- Function: guides one side of a lift-out battery, holds the clamp above it, and carries cables. It stays in place when the battery is changed.
- Datum: the sheet it stands on, under the battery's middle.
- Battery: sides at x ±75, underside z 2, top z 92; 3.9 kg.
- Below: M5 screws at x 92, y ±54, driven from above.
- Above: a clamp lies at z 94 across both sides, with M5 screws from above at x 92, y ±26. There is no access to hold a nut.
- Up to six stick-on cable mounts, 13 mm square, go on the side away from the battery.
- Wheel axles, with the cable bushes in their ends, reach in to x 104, so stay within 103.
- Load: a 3 g knock sideways, 115 N.
- 6,000 a year; the same piece should fit left and right.

Screws above and below and a flat side between them make a channel that opens away from the battery. It is laser-cut from 1.5 mm mild steel, bent twice and zinc-plated.

The web stands 0.5 mm from the battery and is 130 mm long, which leaves a plain face for the cable mounts. With the clamp off, a 3 g knock at the battery's middle bends it with 115 N × 46 mm / (130 × 1.5² / 6) = 109 MPa, below the yield of 235. With the clamp on, both cheeks are tied together at the top.

The flanges reach to x 101. The upper one is only 76 mm long, so it ends at y ±38 and leaves the lower screws at ±54 open to a driver from above. It takes two press-in M5 nuts for the clamp. The piece is symmetrical fore and aft, so turning it half round fits the other side.

The part in build123d (millimetres):

```python
"""Battery cheek. Two cheeks guide the battery and carry the harness; they stay when it is changed.

Heights count from the floor here: the sheet it stands on, the brief's z 0, lies at z 38.5.
"""

import math
from build123d import *

SIDES = (1, -1)  # right, left
CLEAR = {3: 3.4, 4: 4.5, 5: 5.5, 6: 6.6, 8: 9}  # ISO 273 clearance holes
CLINCH_HOLE = {3: 4.2, 4: 5.4, 5: 6.4, 6: 8.7}


def both_sides(points):
    """Points of the right side, and their mirror images on the left."""
    return [(s * p[0], *p[1:]) for s in SIDES for p in points]


PAN_Z = 33
PAN_T = 4
PAN_TOP = PAN_Z + PAN_T
BATTERY = (150, 152, 90)
PAD_SQUEEZED = 2
CLAMP_T = 1.5
CLAMP_L = 130
CLAMP_HALF = 101
BATTERY_Z = PAN_TOP + CLAMP_T + PAD_SQUEEZED
CLAMP_Z = BATTERY_Z + BATTERY[2] + PAD_SQUEEZED
CLAMP_SIDE = BATTERY[0] / 2 + 0.5 + CLAMP_T
CHEEK_SCREWS = both_sides([(92, -54), (92, 54)])
CLAMP_SCREWS = both_sides([(92, -26), (92, 26)])
CHEEK_TOP_L = 76
Z = Vector(0, 0, 1)
CUT, BOTH = Mode.SUBTRACT, Mode.INTERSECT


def tan(degrees):
    return math.tan(math.radians(degrees))


def at_x(x):
    """Sketch plane for (y, z)."""
    return Plane.YZ.offset(x)


def at_y(y):
    """Sketch plane for (x, z)."""
    return Plane.XZ.offset(-y)


def symmetric(half):
    """The corners of an outline, from those of its right half."""
    return [*half, *[(-p[0], *p[1:]) for p in reversed(half)]]


def inset(corners, by, closed=True):
    """The corners (u, v, radius) of an outline, moved to the left of its run."""
    points, moved = [Vector(*c[:2]) for c in corners], []
    for k, (p, c) in enumerate(zip(points, corners)):
        a, b = (p - points[k - 1]).normalized(), (points[(k + 1) % len(points)] - p).normalized()
        if not closed:
            a, b = b if k == 0 else a, a if k == len(points) - 1 else b
        q = p + Z.cross(a + b) * (by / (1 + a.dot(b)))
        r = max(c[2] - by * math.copysign(1, a.cross(b).Z), 0.3) if len(c) > 2 and c[2] else 0
        moved.append((q.X, q.Y, r))
    return moved


def outline(corners, plane=Plane.XY, closed=True):
    """Lines and arcs through corners (u, v) or (u, v, radius)."""
    points, turns = [plane.from_local_coords((c[0], c[1], 0)) for c in corners], []
    for k, (p, c) in enumerate(zip(points, corners)):
        if len(c) < 3 or not c[2]:
            turns.append([p])
            continue
        a, b = (points[k - 1] - p).normalized(), (points[(k + 1) % len(points)] - p).normalized()
        half = math.acos(a.dot(b)) / 2
        reach = c[2] / math.tan(half)
        turns.append([p + a * reach, p + (a + b).normalized() * (c[2] / math.sin(half) - c[2]), p + b * reach])
    edges = []
    for turn, following in zip(turns, turns[1:] + turns[:closed]):
        edges += [Edge.make_three_point_arc(*turn)] if len(turn) == 3 else []
        edges.append(Edge.make_line(turn[-1], following[0]))
    return Wire(edges)


def profile(corners, plane=Plane.XY):
    return Face(outline(corners, plane))


def ruled(*sections):
    """A solid through sections (corners, plane)."""
    return Solid.make_loft([outline(*s) for s in sections], ruled=True)


def drafted(corners, at, start, end, degrees=0):
    """An anticlockwise outline drawn out from start to end, narrowing by its draft."""
    if not degrees:
        return Solid.extrude(profile(corners, at(start)), at(end).origin - at(start).origin)
    return ruled((corners, at(start)), (inset(corners, abs(end - start) * tan(degrees)), at(end)))


def peg(point, way, d, length, degrees=0):
    """A round boss or hole from a point, narrowing by its draft."""
    plane = Plane(origin=point, z_dir=way)
    return Solid.make_cone(d / 2, d / 2 - length * tan(degrees), length, plane) if degrees else Solid.make_cylinder(d / 2, length, plane)


def folded(path, t):
    """The section of a bent sheet from the corners of its middle plane; the inside radius is t."""
    middle = [(*p, 1.5 * t if 0 < k < len(path) - 1 else 0) for k, p in enumerate(path)]
    return inset(middle, -t / 2, closed=False) + inset(middle, t / 2, closed=False)[::-1]


def pierce(points, d, z=0, reach=10):
    """Upright holes through the sheet that lies at height z."""
    add([peg((x, y, z - reach), Z, d, 2 * reach) for x, y in points], mode=CUT)


def cheek_path():
    x, low, high = CLAMP_SIDE - CLAMP_T / 2, PAN_TOP + 1.5 * CLAMP_T, CLAMP_Z - CLAMP_T / 2
    return [(CLAMP_HALF, low), (x, low), (x, high), (CLAMP_HALF, high)]


side = symmetric([(CLAMP_L / 2, 0), (CLAMP_L / 2, CLAMP_Z - 6, 4), (CHEEK_TOP_L / 2, CLAMP_Z - 6, 2), (CHEEK_TOP_L / 2, CLAMP_Z + 1)])
with BuildPart() as cheek:
    extrude(profile(folded(cheek_path(), CLAMP_T), at_y(0)), amount=CLAMP_L / 2, both=True)
    add(drafted(side, at_x, 0, CLAMP_HALF), mode=BOTH)
    pierce(CHEEK_SCREWS[:2], CLEAR[5], PAN_TOP)
    pierce(CLAMP_SCREWS[:2], CLINCH_HOLE[5], CLAMP_Z)

result = cheek.part
```
